A plastic arm of a bottle clamp turns on a fixed steel post, and this bolt keeps it there without pinching it; fitters undo it from above to change the arm, and 4,000 are used a year in daily spray. Taking the post's end face as datum, 8.94 mm across, the post has an M6 × 1 thread 9.5 mm deep, the arm's round thrust face of 17 mm lies 0.15 mm lower, and the neighbouring bolt's axis is 18 mm away. The bottle pulls the arm down with 10.3 N at 43.5 mm ahead of the axis, tipping it over a plate edge 12.8 mm ahead, and the bolt is tightened to 3 N m with thread lock.

The bolt has to seat on the post, not on the arm. Its flat flange does that and clears the arm's thrust face by the given 0.15 mm. At 16.5 mm across, it leaves 1.5 mm to the neighbouring bolt. The tipping arm lifts against its rear edge with about 10.3 × 30.7 / 21 = 15 N, which a 2.5 mm flange bears easily.

Stainless 316 resists the spray. Bolts with so wide a flange are turned from bar, and the hexagon is milled; 4,000 a year don't pay for heading tools.

The thread is 8 mm long. An undercut of 4.7 mm, 1.6 mm wide, lets the flange seat flat and leaves 5.7 mm engaged. At 3 N m the preload is about 3,000 / (0.2 × 6) = 2,500 N, or 144 MPa in the undercut. The hexagon is 11 mm across flats and 4 mm high, with a domed top that sheds water.

The model, in CadQuery:

```python
"""Pivot bolt."""

import math
import cadquery as cq

FLANGE_D, FLANGE_T, FLANGE_EDGE_R = 16.5, 2.5, 0.6
HEX_AF, HEX_HEIGHT, HEX_CORNER_R, DOME_R = 11, 4, 0.4, 30
THREAD_D = 6
THREAD_LENGTH = 8
UNDERCUT_D, UNDERCUT_WIDTH = 4.7, 1.6
TIP_CHAMFER, FLANGE_CHAMFER = 0.7, 0.3

bolt = (
    cq.Workplane("XZ")
    .polyline([
        (0, -THREAD_LENGTH), (THREAD_D / 2 - TIP_CHAMFER, -THREAD_LENGTH), (THREAD_D / 2, -THREAD_LENGTH + TIP_CHAMFER),
        (THREAD_D / 2, -UNDERCUT_WIDTH), (UNDERCUT_D / 2, -UNDERCUT_WIDTH), (UNDERCUT_D / 2, 0),
        (FLANGE_D / 2 - FLANGE_CHAMFER, 0), (FLANGE_D / 2, FLANGE_CHAMFER), (FLANGE_D / 2, FLANGE_T), (0, FLANGE_T),
    ])
    .close()
    .revolve(360, (0, 0), (0, 1))
    .faces(">Z").edges().fillet(FLANGE_EDGE_R)
)

dome = cq.Workplane("XY", origin=(0, 0, FLANGE_T + HEX_HEIGHT - DOME_R)).sphere(DOME_R, direct=(0, 1, 0))

hexagon = (
    cq.Workplane("XY", origin=(0, 0, FLANGE_T))
    .polygon(6, HEX_AF / math.cos(math.radians(30)))
    .extrude(HEX_HEIGHT + 1)
    .edges("|Z").fillet(HEX_CORNER_R)
    .intersect(dome)
)

result = bolt.union(hexagon)
```
